- Holds 8 litres of clean water and, apart from it, an open well for dirty water, in a cleaning robot. One person draws it out to the rear and carries it to a sink.
- Datum: floor under the robot's middle; y rear, z up.
- Stands at z 199 on a deck with a guide rail 28 mm wide, 5 high, from y 20 to 190. A bulkhead ends at y 4, and the heads of its four M4 screws at y 6.2 (x ±100, z 240 and 355); the ceiling is at z 431.5.
- Outside flush with the body: 470 mm wide at z 199, leaning in 10.5°, corners centred on (±78, 78).
- A lid plugs the well's mouth: 284 mm wide, y 29 to 170, corner radii 25 front and 75 rear.
- Two latches, 44 mm wide, slide on upright M5 pins at (±173, 115), seated at z 352.
- Water valve: 16 mm hole in front at x 150, z 216. Filler: 25 mm hole on top at (172, 40).
- Well under 7 kPa suction. 2,000 a year.

Clean water can lie all round the dirty well if the tank is one hollow, double-walled body. Rotational moulding forms that in HDPE without a joint to leak, and its tool is cheap enough for 2,000 a year.

Walls are 4 mm. The well's floor lies at z 224, so 17 mm of water space remains beneath it. The front face stands at y 7, 3 mm off the bulkhead, because such mouldings stray. A plain face, though, would clear the bulkhead's screw heads by only 0.8 mm, and a stray of 1% over the 108 mm from the latch pins to the front takes 1.1 mm. So the front face has two upright channels at x ±100, 16 mm wide and 2.2 mm deep, from z 230 to the top, which give the heads 3 mm too. Their sides and lower ends slope at 45°, which spares the moulding sharp corners. A groove in the underside runs on the rail with just under 1 mm a side.

The latches stand in pockets in the rear corners, open above and outward. Their pins screw into inserts in blind bosses, so no fastening passes through the water wall. Beside them are recesses for the fingers that draw the tank, and two hand holds 24 mm deep in the underside serve for carrying. Outer edges have a radius of 6 mm. The ports and insert seats are drilled afterwards.

CAD program (build123d, mm):

```python
"""Tank."""

import functools
import math
from build123d import *

UP = (0, 0, 1)
LEFT = (1, 0, 0)
FRONT = (0, -1, 0)
REAR = (0, 1, 0)
SIDES = (-1, 1)  # right, left
HEIGHT = 629
DRAFT = math.tan(math.radians(1))
CORNER = 78
NECK_TOP = 199
RAIL_HALF = 14
RAIL_H = 5
BODY_Z, BODY_TOP, BODY_HALF, BODY_LEAN = NECK_TOP, 425, 235, 10.5
TANK_FRONT, TANK_TOP, TANK_WALL, TANK_EDGE, POCKET_EDGE, LEAST_EDGE = 7, 420, 4, 6, 5, 1.5
SUMP_HALF, SUMP_Y, SUMP_R, SUMP_Z, SUMP_EDGE = 142, (29, 170), (25, 75), 224, 16
FILLER_AT = (172, 40)
FILLER_D = 25
OUTLET_AT = (150, 216)
OUTLET_D = 16
RECESS_TURN, RECESS_W, RECESS_BACK_R, RECESS_FLOOR = 56, 44, 99, 330  # fingers draw the tank here while the thumbs hold the latches
HOLD_TURN, HOLD_R, HOLD, HOLD_DEPTH = 25, 121, (90, 24), 24  # hand holds in the underside, to carry it by
LATCH_TURN = 15
LATCH_W = 44
LATCH_BACK_R = 86
LATCH_FLOOR = 352
LATCH_PIN_AT = (101, 11)
TANK_INSERT = (10, 12)
CHANNEL_X, CHANNEL_W, CHANNEL_DEPTH, CHANNEL_Z = 100, 16, 2.2, 230  # in the front face, for the heads of the bulkhead's screws


def tan(degrees):
    return math.tan(math.radians(degrees))


def at(origin, z=UP, x=None):
    """A place whose z axis points the given way."""
    return Plane(origin, x_dir=x or (REAR if abs(Vector(z).normalized().X) > 0.9 else LEFT), z_dir=z).location


def spots(points, z, way=UP):
    return [at((x, y, z), way) for x, y in points]


def symmetric(*points):
    """An outline from its half at +x."""
    return [*points, *[(-x, *rest) for x, *rest in points[::-1]]]


def square(half, corner=CORNER):
    return symmetric((half, -half, half - corner), (half, half, half - corner))


def rectangle(w, h, r):
    return symmetric((w / 2, -h / 2, r), (w / 2, h / 2, r))


def outline(points):
    """A flat face from corners (x, y) or (x, y, radius)."""
    corners, edges = [], []
    for before, (x, y, *r), after in zip([points[-1], *points], points, [*points[1:], points[0]]):
        p = Vector(x, y)
        a, b = (Vector(*before[:2]) - p).normalized(), (Vector(*after[:2]) - p).normalized()
        half = math.radians(a.get_angle(b)) / 2
        corners.append((p + a * (r[0] / math.tan(half)), p + (a + b).normalized() * (r[0] / math.sin(half) - r[0]), p + b * (r[0] / math.tan(half))) if r and r[0] > 0 else (p,))
    for corner, following in zip(corners, [*corners[1:], corners[0]]):
        if len(corner) == 3:
            edges.append(Edge.make_three_point_arc(*corner))
        if (following[0] - corner[-1]).length > 1e-6:
            edges.append(Edge.make_line(corner[-1], following[0]))
    return Face(Wire(edges))


def moved_corners(points, by):
    """The corners of a line moved to its left, and the way that it turns at each."""
    for before, point, after in zip([points[-1], *points], points, [*points[1:], points[0]]):
        p = Vector(*point[:2])
        a, b = (p - Vector(*before[:2])).normalized(), (Vector(*after[:2]) - p).normalized()
        q = p + Vector(-a.Y - b.Y, a.X + b.X) * (by / (1 + a.dot(b)))
        yield q.X, q.Y, math.copysign(1, a.cross(b).Z)


def grown(points, by):
    """An outline moved outward."""
    hand = math.copysign(1, sum(a[0] * b[1] - b[0] * a[1] for a, b in zip(points, [*points[1:], points[0]])))
    return [(x, y, *[r + by * hand * turn for r in point[2:]]) for (x, y, turn), point in zip(moved_corners(points, -by * hand), points)]


def level(on, z):
    """A plane or a place, moved so far along its z axis."""
    return (on.location if isinstance(on, Plane) else on) * Pos(0, 0, z)


def tapered(points, *rows, on=Plane.XY):
    """A solid through an outline that is grown by so much at each height: rows of (growth, height)."""
    return loft([level(on, z) * outline(grown(points, by)) for by, z in rows], ruled=True, mode=Mode.PRIVATE).solid()


def pad(*rows, corner=CORNER):
    """A solid through rounded squares: rows of (half width, height)."""
    return tapered(square(200, corner), *[(half - 200, z) for half, z in rows])


def prism(points, z0, z1, on=Plane.XY):
    way = level(on, z1).position - level(on, z0).position
    return extrude(level(on, z0) * outline(points), amount=way.length, dir=way.normalized(), mode=Mode.PRIVATE).solid()


def spun(points, angle=360):
    """A solid turned about z from a profile of (radius, height) corners."""
    return revolve(Plane.XZ.location * outline(points), Axis.Z, angle, mode=Mode.PRIVATE).solid()


def block(x0, x1, y0, y1, z0, z1):
    return Solid.make_box(x1 - x0, y1 - y0, z1 - z0, Plane((x0, y0, z0)))


def rod(d, z0, z1, on=Location(), draft=0):
    """A cylinder from z0 to z1 of a place; with draft it narrows toward z1."""
    base = Plane((0, 0, z0), z_dir=(0, 0, z1 - z0))
    return on * (Solid.make_cone(d / 2, d / 2 - draft * abs(z1 - z0), abs(z1 - z0), base) if draft else Solid.make_cylinder(d / 2, abs(z1 - z0), base))


def cut(*solids):
    add(list(solids), mode=Mode.SUBTRACT)


def holes(places, d, z0=1, z1=-12):
    """Holes along the z axis of each place."""
    cut(*[rod(d, z0, z1, place) for place in places])


def body_half(z):
    return BODY_HALF - (z - BODY_Z) * tan(BODY_LEAN)


def body_cone(inset=0, z0=BODY_Z, z1=BODY_TOP):
    return pad((body_half(z0) - inset, z0), (body_half(z1) - inset, z1))


LATCH_PLACES, RECESS_PLACES, HOLD_PLACES = [[Pos(side * CORNER, CORNER, 0) * Rot(0, 0, 90 - side * (90 - turn)) for side in SIDES] for turn in (LATCH_TURN, RECESS_TURN, HOLD_TURN)]
LATCH_PINS = [place * Pos(LATCH_PIN_AT[0], side * LATCH_PIN_AT[1], LATCH_FLOOR) for side, place in zip(SIDES, LATCH_PLACES)]
OUTLET_PLACE = at((OUTLET_AT[0], TANK_FRONT, OUTLET_AT[1]), FRONT)


def sump_outline():
    return symmetric((SUMP_HALF, SUMP_Y[0], SUMP_R[0]), (SUMP_HALF, SUMP_Y[1], SUMP_R[1]))


def tank_pocket(back, w, floor, inset):
    """A pocket in the tank's corner, open above and outward."""
    plan = [(back, -w / 2, 3), (170, -w / 2, 3), (170, w / 2, 3), (back, w / 2, 3)]
    pocket = tapered(plan, (inset, floor - inset), (inset + (TANK_TOP - floor) * DRAFT / 2, TANK_TOP + 1))
    return pocket.fillet(2 + inset, pocket.edges().group_by(Axis.Z)[0])


@functools.cache
def tank_body(inset):
    """The tank's outer surface, or with an inset its inner one."""
    front, depth, edge = TANK_FRONT + inset, TANK_TOP - SUMP_Z, max(POCKET_EDGE - inset, LEAST_EDGE)
    sump = tapered(sump_outline(), (inset - DRAFT * depth, SUMP_Z - inset), (inset, TANK_TOP + 1))
    hold = tapered(rectangle(*HOLD[::-1], HOLD[1] / 2 - 0.5), (inset, BODY_Z - 1), (inset - 1, BODY_Z + HOLD_DEPTH + inset), on=Pos(HOLD_R, 0, 0))
    groove = grown(symmetric((RAIL_HALF + 2, BODY_Z - 6), (RAIL_HALF - 0.2, BODY_Z + RAIL_H + 0.8, 2)), inset)
    channel = grown(symmetric((CHANNEL_W / 2 + TANK_FRONT, 0), (CHANNEL_W / 2 - CHANNEL_DEPTH, TANK_FRONT + CHANNEL_DEPTH)), inset)
    channel_end = Plane((0, TANK_FRONT, CHANNEL_Z), z_dir=(0, 1, -1)).offset(inset)
    r, low = TANK_INSERT[0] / 2 - 0.5 + inset, -TANK_INSERT[1] - 3 - inset
    with BuildPart() as tank:
        add(body_cone(inset, BODY_Z + inset, TANK_TOP - inset))
        cut(block(-250, 250, -250, front, 0, HEIGHT))
        fillet([*tank.edges().group_by(Axis.Z)[0], *tank.edges().group_by(Axis.Z)[-1], *tank.edges().group_by(Axis.Y)[0]], TANK_EDGE - inset)
        cut(*[place * tank_pocket(LATCH_BACK_R - 1, LATCH_W + 1, LATCH_FLOOR, inset) for place in LATCH_PLACES])
        fillet(tank.edges(Select.NEW), edge)
        cut(*[place * tank_pocket(RECESS_BACK_R, RECESS_W, RECESS_FLOOR, inset) for place in RECESS_PLACES])
        fillet(tank.edges(Select.NEW), edge)
        cut(*[place * hold.fillet(6 + inset, hold.edges().group_by(Axis.Z)[-1]) for place in HOLD_PLACES])
        fillet(tank.edges(Select.NEW), edge)
        cut(sump.fillet(SUMP_EDGE + inset, sump.edges().group_by(Axis.Z)[0]))
        fillet(tank.edges(Select.NEW), edge)
        cut(prism(groove, 0, -250, Plane.XZ))
        fillet(tank.edges(Select.NEW), LEAST_EDGE)
        cut(*[Pos(side * CHANNEL_X, 0, 0) * prism(channel, BODY_Z, TANK_TOP + 1).split(channel_end, Keep.BOTTOM) for side in SIDES])
        cut(*[place * spun([(0, 1), (r, 1), (r, low, inset), (0, low)]) for place in LATCH_PINS])  # blind bosses, so that no fastening passes the wall
    return tank.part


with BuildPart() as tank:
    add(tank_body(0))
    cut(tank_body(TANK_WALL))
    holes(spots([FILLER_AT], TANK_TOP), FILLER_D, 1, -TANK_WALL - 1)
    holes([OUTLET_PLACE], OUTLET_D, 1, -TANK_WALL - 1)
    holes(LATCH_PINS, TANK_INSERT[0], 0, -TANK_INSERT[1] - 0.5)

result = tank.part
```
